- Keeps grease on a pair of steel mitre gears in a helicopter's tail drive, at 6,530 rpm.
- Datum: the upright shaft's axis on the top face of its bearing block; x forward.
- Shaft: 6 mm, running on upward. One gear sits on it; the other points aft. Their axes meet 18 mm up, and each is 21.2 mm across its teeth.
- The block has M3 threads at x = 0, y = ±22.
- The rear gear arrives last, from behind, through a fixed face at x = −16.
- A large gear, 101.5 mm across with its axis at x = 59.5, turns between 13.5 and 33.5 mm up. A pinion on the upright shaft begins at 34.5 mm.
- Dust from outside.
- 60 a year.

The hood must wrap two gears at right angles and still slip under and beside a large one. I build it from two thin cylinders that run into each other, one upright and one level. With 1.3 mm walls, no straight mould would release that shape, so it is printed in PA12.

The upright part is 26.6 mm across and ends 12.7 mm up, which passes 0.8 mm under the large gear. Above that only the level part remains. Its front stops at x = 6, 2.7 mm short of the large gear's teeth, and its top at 31.5 mm clears the pinion. Inside, the teeth have about 1.5 mm round their rims. Under a roof as thick as the walls they would have only about 0.2 mm, and printed PA12 strays by about 0.3 mm, so a low roof could rub on them. I therefore thin the roof of the upright part from below to 1 mm, which leaves about 0.5 mm over the teeth and keeps the 0.8 mm under the large gear. The gap must still be checked at fitting.

The foot is open, so the hood drops over the shaft and the first gear. The bearing block closes it. The rear is open for the second gear and ends 0.4 mm from the fixed face. With a gap of only 0.1 mm, a print that comes out 0.3 mm long would foul that face by 0.2 mm. The shaft leaves through a 6.5 mm hole. These gaps hold grease, not oil. Two ears, 3 mm thick, take the screws.

The part in CadQuery (millimetres):

```python
"""Mitre hood. It stands on the lower bearing block and keeps the grease on the front mitre gears."""

import cadquery as cq

B686 = (6, 13, 5)
BOOM_Z = 530
BAR_SCREW_Y = 22
SOCKET_LIP = 1.5
TAIL_TEETH = 98
TAIL_PINION_TEETH = 21
COUNTER_X = -(TAIL_TEETH + TAIL_PINION_TEETH) / 2
MITRE_BACK = 17.5
HOOD_R, HOOD_WALL, HOOD_TOP, HOOD_FRONT, HOOD_EAR = 13.5, 1.3, 524.7, 6, 3
HOOD_ROOF, HOOD_GAP = 1, 0.4  # the upright part's roof, thin to clear the teeth; from the rear end to the fixed face
LOWER_Z = 512

SOCKET_FACE = COUNTER_X - MITRE_BACK + SOCKET_LIP

axis, rear = BOOM_Z - LOWER_Z, SOCKET_FACE - COUNTER_X + HOOD_GAP


def barrels(wall, roof):
    """The upright and the lying cylinder, made smaller by the wall and the roof."""
    upright = cq.Workplane("XY").circle(HOOD_R - wall - 0.2).extrude(HOOD_TOP - LOWER_Z - roof)
    lying = cq.Workplane("YZ", origin=(rear, 0, axis)).circle(HOOD_R - wall).extrude(HOOD_FRONT - wall - rear)
    return upright.union(lying)


hood = (
    cq.Workplane("XY")
    .rect(8, 2 * (BAR_SCREW_Y + 4))
    .extrude(HOOD_EAR)
    .edges("|Z")
    .fillet(3.9)
    .union(barrels(0, 0))
    .cut(barrels(HOOD_WALL, HOOD_ROOF))
)
hood = hood.cut(cq.Workplane("XY").circle((B686[0] + 0.5) / 2).extrude(2 * axis))
hood = hood.cut(
    cq.Workplane("XY").pushPoints([(0, BAR_SCREW_Y), (0, -BAR_SCREW_Y)]).circle(3.4 / 2).extrude(2 * axis)
)

result = hood
```
